The base holds a 1.3 t robot arm to the floor. Datum: floor plane and the arm's vertical axis; angles from the front.

- Floor: eight M24 bolts at radius 477, 8° either side of 45°, 135°, 225° and 315°.
- Reducer: face at height 200, spigot Ø330, eighteen M16 screws from below on Ø270.
- A Ø85 tube on the axis ends at height 176, in a 110 × 12 oil seal.
- Rear: a loose stop block, 70 wide, 130 long, 80 high, slides at height 204 and radius 329, ±23°, and stops with 90 kN. Its cam sweeps radii 313 to 349 above height 228.
- Cables lie round the front at height 105, radii 229 to 419, inside a cover of radius 446.
- Two 150 × 200 connector boxes stand at height 105, x −558, y ±105.
- The boxes' two cable trunks drop through 76 × 40 windows at x −558, y ±43, pass under the shelf into the stop's hollow post, and leave its end at 139° through a 100 × 52 frame on four M5 screws.
- On the post, at height 285, a keeper for the stop block takes four M6 screws at radius 381, and a Ø4 gauge pin finds the arm's zero at radius 286.

Tilting moment is 12 kN m, 34 in a crash. Wet factory; 1,500 a year.

A stiff, hollow piece with a shelf, a pedestal and a curved trough suits ductile iron, sand cast over one core that forms the open underside. Faces that matter get 4 mm of stock and are milled from both sides.

In a crash the worst-placed floor bolt sees about 34 kN m ÷ (8 × 0.477 m ÷ 2) = 18 kN. The bolts stand in open pockets on 30 mm of solid metal. Under the reducer the plate is spot-faced to 24 mm for the M16 heads. Eight ribs, about 17 mm wide at the top and 12 below, carry the moment from the pedestal to the foot. They are 365 mm long: at 320 mm the two at 157.5° and 202.5° would end in the ledge's hollow, 2 to 5 mm short of its side walls, and a fin of core sand that thin breaks off. These two meet the walls at only 22.5°, where the sand would taper to nothing, so that corner is filled up to where it is 8 mm wide at the top and 10 at the bottom.

The shelf is 17 mm thick and runs back into a ledge for the boxes. The stop's post is cast on at the rear. Its trough ends flat, with 1.5° of draft: the block meets it at the bottom first, and the gap at the top, 80 mm × tan 1.5° = 2 mm, closes as the block crushes. A curved slot lets the cam through. The trough's floor lies 19 mm below the slot, and water that stood there would corrode the block, so two Ø10 holes drain it through the 17 mm floor into the hollow post, at radius 334, 30° to each side of the rear. The oil seal stands on a shoulder 6 mm wide.

CAD program (CadQuery, mm):

```python
"""Base."""

import math
import cadquery as cq

UP = (0, 0, 1)
DOWN = (0, 0, -1)
FAR = (0, 1, 0)
FORE = (1, 0, 0)
QUARTERS = (1, 1), (-1, 1), (-1, -1), (1, -1)
COARSE = {3: 0.5, 4: 0.7, 5: 0.8, 6: 1, 8: 1.25, 10: 1.5, 12: 1.75, 16: 2, 20: 2.5, 24: 3}
CLEARANCE = {3: 3.4, 4: 4.5, 5: 5.5, 6: 6.6, 8: 9, 10: 11, 12: 13.5, 16: 17.5, 20: 22}
STOCK = 4  # on the machined faces of castings
LEAD = 0.8  # lead-in of bores and spigots
GAUGE_PIN = 4


def facing(x, y, z, way):
    return cq.Plane(origin=(x, y, z), xDir=FAR if way[0] else FORE, normal=way)


def shift(x, y, z):
    return cq.Location((x, y, z))


def turn(angle, axis=UP):
    return cq.Location((0, 0, 0), axis, angle)


def polar(r, angle):
    return r * math.cos(math.radians(angle)), r * math.sin(math.radians(angle))


def ring(d, count):
    return [polar(d / 2, 180 / count + 360 * k / count) for k in range(count)]


def corners(w, h):
    return [(i * w / 2, j * h / 2) for i, j in QUARTERS]


A1_HUB, A1_HUB_HOLES = 330, ring(270, 18)
FOOT_R, FOOT_RIM, SHELF_R, SHELF_Z, FOOT_FLAT, BASE_WALL = 505, 30, 456, 105, 456, 17
PEDESTAL_R, PEDESTAL_TOP_R, A1_Z, BASE_PLATE = 225, 190, 200, 24
POCKET_R, POCKET_W, NOTCH_W, POCKET_Z, POCKET_ANGLES = 446, 210, 80, 32, (45, 135, 225, 315)
POCKETS = [(a, POCKET_W) for a in POCKET_ANGLES] + [(0, NOTCH_W)]
ANCHORS = [polar(477, a + k) for a in POCKET_ANGLES for k in (-8, 8)]  # M24 floor bolts
CONE_R = 446
CONE_TOP_R = 388
CONE_HIGH = 217
SHEET = 3
CONE_ANGLE = math.degrees(math.atan2(CONE_R - CONE_TOP_R, CONE_HIGH))
CONE_SCREW_Z, CONE_SCREW_ANGLES = 14, (-60, 0, 60, 120, 180, 240)
CONE_SCREW_R = CONE_R - CONE_SCREW_Z * (CONE_R - CONE_TOP_R) / CONE_HIGH
CONE_SCREW_FACES = [turn(a) * shift(CONE_SCREW_R, 0, CONE_SCREW_Z) * turn(90 - CONE_ANGLE, FAR) for a in CONE_SCREW_ANGLES]
LEDGE_X, LEDGE_W = -645, 440
BOX_X = -558
BOX_Y = 105
BOX_WAY = 62
BOX_PLACES = [shift(BOX_X, -BOX_Y, SHELF_Z), shift(BOX_X, BOX_Y, SHELF_Z) * turn(180)]
BOX_FEET = [(58, 12), (-58, 12), (0, -70)]
TUBE_SEAL = (85, 110, 12)
SEAL_Z, SEAL_LEDGE = A1_Z - BASE_PLATE - STOCK, 6  # the tube's seal stands on a shoulder
STOP_R = 329
STOP_Z = 285
STOP_BLOCK = (70, 130, 80)
STOP_TRAVEL = 23
STOP_PLAY = 1
TROUGH_Z, POST_RADII, POST_ANGLE, POST_WALL = 204, (281, 389), 41, 12
CAM_R = 331
CAM_W = 36
CAM_Z = 228
CAM_GAP = 5
TROUGH_RADII = (STOP_R - STOP_BLOCK[0] / 2 - STOP_PLAY, math.hypot(STOP_R + STOP_BLOCK[0] / 2, STOP_BLOCK[1] / 2) + STOP_PLAY)
KEEPER_SCREWS = [polar(381, 180 + a) for a in (-30, -10, 10, 30)]
A1_GAUGE = (-286, 0)
CABLE_WINDOW = (76, 40)
FRAME = (100, 52, 17)
FRAME_SCREWS = corners(88, 38)
POST_FACE = turn(180 - POST_ANGLE) * shift(sum(POST_RADII) / 2, -8, SHELF_Z + 34) * turn(88, FORE) * turn(180)
PLUG_X, PLUG_DEPTH = PEDESTAL_TOP_R + 9, 20


def outline(points, on):
    """A polygon; a third number rounds that corner."""
    face = cq.Face.makeFromWires(cq.Wire.makePolygon([cq.Vector(p[0], p[1], 0) for p in points], close=True))
    for x, y, *r in points:
        if r:
            corner = min(face.Vertices(), key=lambda v: math.hypot(v.X - x, v.Y - y))
            face = face.fillet2D(r[0], [corner])
    return cq.Workplane(on).newObject([face.outerWire().moved(on.location)]).toPending()


def turned(points):
    """Revolves a section (radius, height) about the z axis."""
    return outline(points, cq.Plane.named("XZ")).revolve(360, (0, 0, 0), (0, 1, 0))


def prism(points, on, high):
    return outline(points, on).extrude(high)


def rounded(length, width, radius):
    sketch = cq.Sketch().rect(length, width)
    return sketch.vertices().fillet(radius) if radius else sketch


def block(on, length, width, high, radius=0, taper=0):
    inset = high * math.tan(math.radians(taper))
    foot = rounded(length, width, radius)
    top = rounded(length - 2 * inset, width - 2 * inset, radius - inset if radius else 0)
    return cq.Workplane(on).placeSketch(foot, top.moved(shift(0, 0, high))).loft(ruled=True)


def placed(tool, on, at):
    return [tool.val().moved(on.location * shift(u, v, 0)) for u, v in at]


def seat(on, d, high, inner=0, lead=0, at=((0, 0),)):
    """Cuts a machined round face or bore. Its plane lies on the floor and looks out of the metal; lead is the height of a chamfered mouth."""
    r, top = d / 2, high + 1
    wide = r + LEAD + 0.5
    mouth = [(r, lead - LEAD), (wide, lead + 0.5), (wide, top)] if lead else [(r, top)]
    return placed(turned([(inner / 2, 0), (r, 0), *mouth, (inner / 2, top)]), on, at)


def flat(on, length, width, high=STOCK):
    """Cuts a machined pad."""
    return placed(cq.Workplane().rect(length, width).extrude(high + 1).edges("|Z").fillet(25), on, [(0, 0)])


def holes(on, at, d, depth, tapped=False, fine=0):
    """Drilled or tapped holes that go in against the plane's normal."""
    r, core, end, thread = d / 2, d / 2, -depth, []
    if tapped:
        pitch = fine or COARSE[d]
        core = round(d - pitch + 0.01, 1) / 2
        end = -depth - 2 * pitch
        thread = [(core, -depth), (r, -depth)]
    tool = turned([(0, end - core / math.tan(math.radians(59))), (core, end), *thread, (r, 1), (0, 1)])
    return placed(tool, on, at)


def foot_slab(half):
    return prism([(-half - 2, -20), (half + 2, -20), (half - 8, 300), (-half + 8, 300)], facing(-700, 0, 0, FORE), 1400)


def radial(angle, r, z, way=UP):
    return cq.Plane(turn(angle) * facing(r, 0, z, way).location)


def sector(z, inner, outer, angle):
    """A part of a ring at the rear of the base, so many degrees to each side."""
    return (
        cq.Workplane("XY", origin=(0, 0, z))
        .moveTo(*polar(inner, 180 - angle))
        .threePointArc(polar(inner, 180), polar(inner, 180 + angle))
        .lineTo(*polar(outer, 180 + angle))
        .threePointArc(polar(outer, 180), polar(outer, 180 - angle))
        .close()
        .val()
    )


def drafted_sector(narrow, wide, radii, angle):
    draft = abs(wide - narrow) * math.tan(math.radians(1.5))
    ends = [sector(narrow, *radii, angle), sector(wide, radii[0] - draft, radii[1] + draft, angle + math.degrees(draft / radii[0]))]
    return cq.Workplane(obj=cq.Solid.makeLoft(ends, True))


def trough():
    """The way of the stop block; its ends are flat, with 1.5 degrees of draft."""
    way_of_block = drafted_sector(TROUGH_Z, STOP_Z + 10, TROUGH_RADII, POST_ANGLE)
    for side in (-1, 1):
        end = turn(180 + side * STOP_TRAVEL) * shift(STOP_R, side * (STOP_BLOCK[1] / 2 + 50), TROUGH_Z - 1)
        way_of_block = way_of_block.cut(block(cq.Plane(end), 200, 100, 100, taper=1.5))
    return way_of_block


def base_room():
    under, roof = SHELF_Z - BASE_WALL, A1_Z - BASE_PLATE - STOCK
    room = turned([(0, -10), (FOOT_R - 19, -10), (FOOT_R - 21, FOOT_RIM - 4, 20), (SHELF_R - 11, under, 10),
                   (PEDESTAL_R - 16, under, 20), (PEDESTAL_TOP_R - 10, roof, 8), (0, roof)])
    room = room.intersect(foot_slab(FOOT_FLAT - 20))
    room = room.union(block(facing(LEDGE_X + 140, 0, -10, UP), 250, LEDGE_W - 30, under + 10, 20, 2))
    for angle, width in POCKETS:
        room = room.cut(block(radial(angle, POCKET_R + 40, under + 5, DOWN), 124, width + 44, 110, 20, 2))
    for k in range(8):
        rib = [(-9, roof + 2), (9, roof + 2), (6, 30, 4), (-6, 30, 4)]
        room = room.cut(prism(rib, radial(22.5 + 45 * k, PEDESTAL_TOP_R - 5, 0, FORE), 365))
    for angle in (156, 204):  # fills the sharp corners where the rear ribs meet the ledge's side walls
        room = room.cut(block(radial(angle, 512, under + 5, DOWN), 44, 22, 58, taper=2))
    room = room.union(drafted_sector(TROUGH_Z - BASE_WALL, under - 5, (POST_RADII[0] + POST_WALL - 2, POST_RADII[1] - POST_WALL + 2), POST_ANGLE - 3))
    room = room.cut(turned([(0, roof - SEAL_LEDGE), (TUBE_SEAL[1] / 2 + 8, roof - SEAL_LEDGE), (TUBE_SEAL[1] / 2 + 14, roof + 1), (0, roof + 1)]))
    for box in BOX_PLACES:
        window = cq.Plane(box * shift(0, BOX_WAY, -BASE_WALL - 2))
        room = room.union(block(window, CABLE_WINDOW[0] + 4, CABLE_WINDOW[1] + 4, BASE_WALL + 4, 6, 3))
    room = room.union(block(cq.Plane(POST_FACE * shift(0, 0, -40)), CABLE_WINDOW[0] + 3, CABLE_WINDOW[1] + 3, 42, 6, 2))
    return room.union(turned([(0, roof - 10), (TUBE_SEAL[1] / 2 - SEAL_LEDGE, roof - 10), (TUBE_SEAL[1] / 2 - SEAL_LEDGE - 2, A1_Z + 20), (0, A1_Z + 20)]))


def base_skin():
    skin = turned([(0, -STOCK), (FOOT_R + 1, -STOCK), (FOOT_R - 1, FOOT_RIM, 12), (SHELF_R, SHELF_Z, 6), (PEDESTAL_R, SHELF_Z, 10), (PEDESTAL_TOP_R, A1_Z + 8, 6),
                   (A1_HUB / 2 - STOCK, A1_Z + 8), (A1_HUB / 2 - STOCK - 4, A1_Z + STOCK), (0, A1_Z + STOCK)])
    skin = skin.intersect(foot_slab(FOOT_FLAT))
    for angle, width in POCKETS:
        skin = skin.cut(block(radial(angle, POCKET_R + 60, POCKET_Z), 116, width, 90, 12, -1.5))
    skin = skin.union(block(facing(LEDGE_X + 140, 0, -STOCK, UP), 280, LEDGE_W, SHELF_Z + STOCK, 30, 2))  # ledge for the boxes
    skin = skin.union(drafted_sector(STOP_Z + STOCK, SHELF_Z - 5, POST_RADII, POST_ANGLE))  # post of the trailing stop
    pad = cq.Plane(turn(180 - POST_ANGLE) * shift(sum(POST_RADII) / 2, 0, SHELF_Z - 1))
    skin = skin.union(block(pad, FRAME[0] + 8, 16 + 70 * math.tan(math.radians(2)), 66, 3, 2))  # pad for the trunks' frame
    skin = skin.cut(trough())
    skin = skin.cut(drafted_sector(CAM_Z - CAM_GAP, STOP_Z + 10, (CAM_R - CAM_W / 2 - CAM_GAP, CAM_R + CAM_W / 2 + CAM_GAP), POST_ANGLE + 3))
    for angle in CONE_SCREW_ANGLES:  # lugs for the cover's screws
        inside = CONE_R - SHEET / math.cos(math.radians(CONE_ANGLE)) - 0.2
        skin = skin.union(block(radial(angle, inside - 13, SHELF_Z), 26, 30, 26, 9, CONE_ANGLE))
    return skin


BASE_TOP = [
    *seat(facing(0, 0, A1_Z, UP), A1_HUB, 8, 80, lead=8),
    *seat(facing(0, 0, SEAL_Z, UP), TUBE_SEAL[1], A1_Z - SEAL_Z, 80, lead=A1_Z - SEAL_Z),
    *flat(facing(-300, 0, STOP_Z, UP), 200, 540)]
BASE_SPOTS = seat(facing(0, 0, POCKET_Z - 2, UP), 44, 2, at=ANCHORS)
BASE_UNDER = [
    *seat(facing(0, 0, 0, DOWN), 2 * FOOT_R + 20, STOCK, 780),
    *flat(facing(LEDGE_X + 100, 0, 0, DOWN), 240, LEDGE_W + 40),
    *seat(facing(0, 0, A1_Z - BASE_PLATE, DOWN), 28, STOCK, at=A1_HUB_HOLES)]
BASE_DRAINS = holes(facing(0, 0, SHELF_Z, UP), ring(510, 12), 6.6, BASE_WALL + 2)
BASE_TROUGH_DRAINS = holes(facing(0, 0, TROUGH_Z, UP), [polar(334, 180 + a) for a in (-30, 30)], 10, BASE_WALL + 2)
BASE_RING = holes(facing(0, 0, A1_Z - BASE_PLATE, DOWN), A1_HUB_HOLES, CLEARANCE[16], BASE_PLATE + 1)
BASE_BOX_HOLES = holes(facing(0, 0, SHELF_Z, UP), [(box * shift(*p, 0)).toTuple()[0][:2] for box in BOX_PLACES for p in BOX_FEET], 6, BASE_WALL + 3, True)
BASE_KEEPER_HOLES = holes(facing(0, 0, STOP_Z, UP), KEEPER_SCREWS, 6, 11, True)
BASE_FRAME_HOLES = holes(cq.Plane(POST_FACE), FRAME_SCREWS, 5, 11, True)
BASE_ZERO = holes(facing(0, 0, STOP_Z, UP), [A1_GAUGE], GAUGE_PIN, 10)
BASE_PLUG = holes(facing(PLUG_X, 0, A1_Z - 10, FORE), [(0, 0)], 16, PLUG_DEPTH, True, 1.5)  # drains A1, behind the front half of the cover
BASE_OIL_WAY = holes(facing(PLUG_X - PLUG_DEPTH, 0, A1_Z - 10, FORE), [(0, 0)], 11, 127)
BASE_EARTH = holes(facing(-464, -170, SHELF_Z, UP), [(0, 0)], 8, BASE_WALL + 3, True)
BASE_HOLES = [
    *BASE_RING, *BASE_BOX_HOLES, *BASE_KEEPER_HOLES, *BASE_FRAME_HOLES, *BASE_PLUG, *BASE_OIL_WAY, *BASE_EARTH,
    *holes(facing(0, 0, POCKET_Z - 2, UP), ANCHORS, 25, POCKET_Z),
    *holes(facing(0, 0, POCKET_Z, UP), [polar(478, a) for a in POCKET_ANGLES], 16, POCKET_Z + 1)]
for face in CONE_SCREW_FACES:
    BASE_HOLES += holes(cq.Plane(shift(0, 0, SHELF_Z) * face * shift(0, 0, -SHEET)), [(0, 0)], 6, 12, True)

base = base_skin().cut(base_room())
machined = base.val().cut(*BASE_UNDER, *BASE_TOP, *BASE_SPOTS, *BASE_DRAINS, *BASE_TROUGH_DRAINS, *BASE_HOLES, *BASE_ZERO)

result = cq.Workplane(obj=machined.clean())
```
